Above a cabinet's door, a cover lifts so that students can change the camera's filter, and this part is its outer skin, without sharp edges. Heights count from the bench and depths from the cabinet's face: the skin surrounds a flat liner 304 mm wide at 401 mm and 167 mm wide at 563 mm, with its back 4 mm out; the door below ends at 391 mm, and its face, a dome of 1,100 mm radius with its top 73 mm out at 252 mm and a 38 degree bevel toward the sides, has to run on across the cover. Two friction hinges with their axis at 567.5 mm hold the cover up with 0.5 N m, of which liner and fittings use about 0.2 when it stands level; bare or gloved fingers must find a hold at the lower edge, and 250 a year share 15,000 euros of tooling with the whole product.

The cover has to look like one piece with the door, stay up on weak hinges and cost little tooling. ABS vacuum formed over a single-sided tool does all three.

With a 2.4 mm wall it weighs about 62,000 mm² x 2.4 mm x 1.05 g/cm³ = 0.16 kg. Held level, its centre lies about 0.1 m from the hinges and needs 0.16 x 9.81 x 0.1 = 0.16 N m. With the liner's 0.2 that stays below 0.5.

The hold is an arched recess in the lower edge, 126 mm wide and 49 mm high, with its floor 43 mm out. Fingers push up under the arch. About 50 mm in front of the hinge axis, the friction alone takes 500 / 50 = 10 N. The recess walls slope 10 degrees, and the rim has 3 degrees of draft.

Gloves set the recess slope. On a 25 degree wall a straight push up slips unless the fingers' friction coefficient is at least tan 25° = 0.47, and a wet glove may have only about 0.3. A push square to such a wall passes about 5 mm behind the hinge axis and presses the cover shut. The 10 degree wall needs only tan 10° = 0.18. It lies about 120 mm below the axis, so a push square to it passes 50 - 120 x tan 10° = 29 mm in front of the axis and lifts the cover.

The lower edge stops 7 mm above the door. Only the skin's rim is trimmed before painting.

The part in CadQuery (millimetres):

```python
"""Cover shell."""

from math import hypot, radians, sin, tan
import cadquery as cq

half = 203
shoulder = 285
roof = 564
lean = 23
gap, overhang, wall, rim_draft = 4, 2, 2.4, 3
door_rim, cover_rim = (15, 391, 22, 9), (398, roof + overhang, 7, 16)  # bottom, top and their corner radii
crown_r, crown_z, crown_depth = 1100, 252, 73
rim_depth, bevel, blend_r, edge_r = 18, 38, 60, 5.5
cover_recesses = [([(63, 360, 10), (63, 447, 42)], 43, 10)]  # walls steep enough to hold a wet glove


def edge_x(height, width=half + overhang):
    """Half the width at a height."""
    return width - max(height - shoulder, 0) * tan(radians(lean))


def mirrored(corners, inset=0):
    """A rounded outline from its lower and upper right corners (x, y, corner radius)."""
    (x0, y0, r0), (x1, y1, r1) = corners
    slope = (x1 - x0) / (y1 - y0)
    x0, y0 = x0 + inset * (slope - hypot(1, slope)), y0 + inset
    x1, y1 = x1 - inset * (slope + hypot(1, slope)), y1 - inset
    return (
        cq.Sketch()
        .polygon([(-x0, y0), (x0, y0), (x1, y1), (-x1, y1), (-x0, y0)])
        .vertices("<Y").fillet(r0 - inset).reset()
        .vertices(">Y").fillet(r1 - inset).reset()
    )


def rim(sizes, inset=0):
    low, high, low_r, high_r = sizes
    return mirrored([(edge_x(low), low, low_r), (edge_x(high), high, high_r)], inset)


def crown(inset):
    """The face that door and cover share: a shallow dome, bevelled toward the rim."""
    base = -10
    right = [(edge_x(y), y) for y in (door_rim[0], shoulder, cover_rim[1])]
    spread = (rim_depth - base) * tan(radians(90 - bevel)) - inset / sin(radians(bevel))
    ball = cq.Workplane("XZ", origin=(0, crown_z, crown_depth - crown_r)).sphere(crown_r - inset)
    return (
        cq.Workplane("XY", origin=(0, 0, base))
        .polyline(right + [(-x, y) for x, y in reversed(right)])
        .close()
        .offset2D(spread, "intersection")
        .extrude(90, taper=90 - bevel)
        .intersect(ball)
        .edges("not <Z")
        .fillet(blend_r - inset)
    )


def drafted(outline, level, angle):
    return cq.Workplane("XY", origin=(0, 0, level)).placeSketch(outline).extrude(72, taper=angle)


def shell_form(sizes, recesses, inset):
    """Door or cover as a solid: its outside, or with inset = wall its inside."""
    form = crown(inset)
    for corners, level, slope in recesses:
        outline = mirrored(corners, -inset * tan(radians(45 - slope / 2)))
        recess = drafted(outline, level - inset, -slope).edges("<Z").fillet(3 + inset)
        form = form.cut(recess)
    mouths = [e for f in form.faces().vals() for w in f.innerWires() for e in w.Edges()]
    form = form.newObject(mouths).fillet(edge_r + 1 - inset)
    form = form.intersect(drafted(rim(sizes, inset), gap, rim_draft))
    # The edges where the form's sides meet its face
    return (
        form.faces()
        .filter(lambda f: f.BoundingBox().zmin < gap + 1)
        .edges()
        .filter(lambda e: e.BoundingBox().zmin > gap + 1)
        .fillet(edge_r - inset)
    )


# The wall between two forms, open at the back
result = shell_form(cover_rim, cover_recesses, 0).cut(shell_form(cover_rim, cover_recesses, wall))
```
